Inside a seabed seismometer a sensor can of about 7 kg stands on three posts above the release motor, which ends 190 mm above the end cap's inner face. The posts screw into that face, in M8 threads 18 mm deep on a 100 mm radius. The can's floor, 8 mm thick with 6.6 mm holes, is fixed on top of them from above; a rubber ring round its rim steadies it in the case, whose bore has a radius of 114 mm. The sensors record from 2 to 30 Hz, so the can must not sway in that band. The space is dry. With six instruments a year, that makes 18 posts.

Sway sets the thickness. Three posts 196 mm long and 16 mm thick, held firmly at both ends, give 1,060 N/mm; with 7 kg on top that is 62 Hz at best, and the rubber ring adds to it. Posts of 10 mm would come to 24 Hz, inside the recorded band. At 16 mm they still stand 6 mm clear of the tube's bore.

The length leaves 6 mm over the motor. The can stands level only if all three posts match, so both end faces are turned square and to length.

I turn them from 6061-T6 bar, left bare in the dry case. A 16 mm M8 stud with a thread relief lets the shoulder seat on the cap, and an M6 thread 16 mm deep in the head takes the floor's screw. A 5 mm cross hole at mid-height takes a tommy bar, as a round post offers no hold for a spanner.

The part in FreeCAD (millimetres):

```python
"""Can post."""

import FreeCAD as App
import Part
from FreeCAD import Vector

TOMMY_D = 5
POST_D = 16
POST_L = 196
POST_STUD = 16
PITCH = {2: 0.4, 2.5: 0.45, 3: 0.5, 4: 0.7, 5: 0.8, 6: 1, 8: 1.25, 10: 1.5, 12: 1.75, 16: 2}
RELIEF = {5: (3.7, 1.6), 8: (6.2, 2.65), 12: (9.4, 4), 16: (13, 4), 24: (21.7, 4)}  # DIN 76 thread reliefs: diameter, width
DOWN = Vector(0, 0, -1)
OUTWARD = Vector(1, 0, 0)


def core(d):
    """The tap drill of a metric thread."""
    return round((d - PITCH[d]) * 10 + 0.01) / 10


def core_depth(d, depth):
    return depth + 3 * PITCH[d]


def tapped_hole(d, depth, top):
    """A blind thread down the z axis from top, drilled three pitches deeper."""
    thread = Part.makeCylinder(d / 2, depth, top, DOWN)
    drilled = Part.makeCylinder(core(d) / 2, core_depth(d, depth), top, DOWN)
    return thread.fuse(drilled)


def groove(d, width):
    """A turned groove with its floor at diameter d, from z = 0 down the z axis."""
    floor = Vector(0, 0, -width)
    return Part.makeCylinder(2 * d, width, floor).cut(Part.makeCylinder(d / 2, width, floor))


stud = Part.makeCylinder(4, POST_STUD, Vector(0, 0, -POST_STUD))  # M8
stud = stud.makeChamfer(1, [e for e in stud.Edges if abs(e.CenterOfMass.z + POST_STUD) < 1e-3])
stud = stud.cut(groove(*RELIEF[8]))

post = Part.makeCylinder(POST_D / 2, POST_L).fuse(stud)
post = post.cut(tapped_hole(6, 16, Vector(0, 0, POST_L)))
post = post.cut(Part.makeCylinder(TOMMY_D / 2, 2 * POST_D, Vector(-POST_D, 0, POST_L / 2), OUTWARD))

result = post.removeSplitter()
Part.show(result)
```
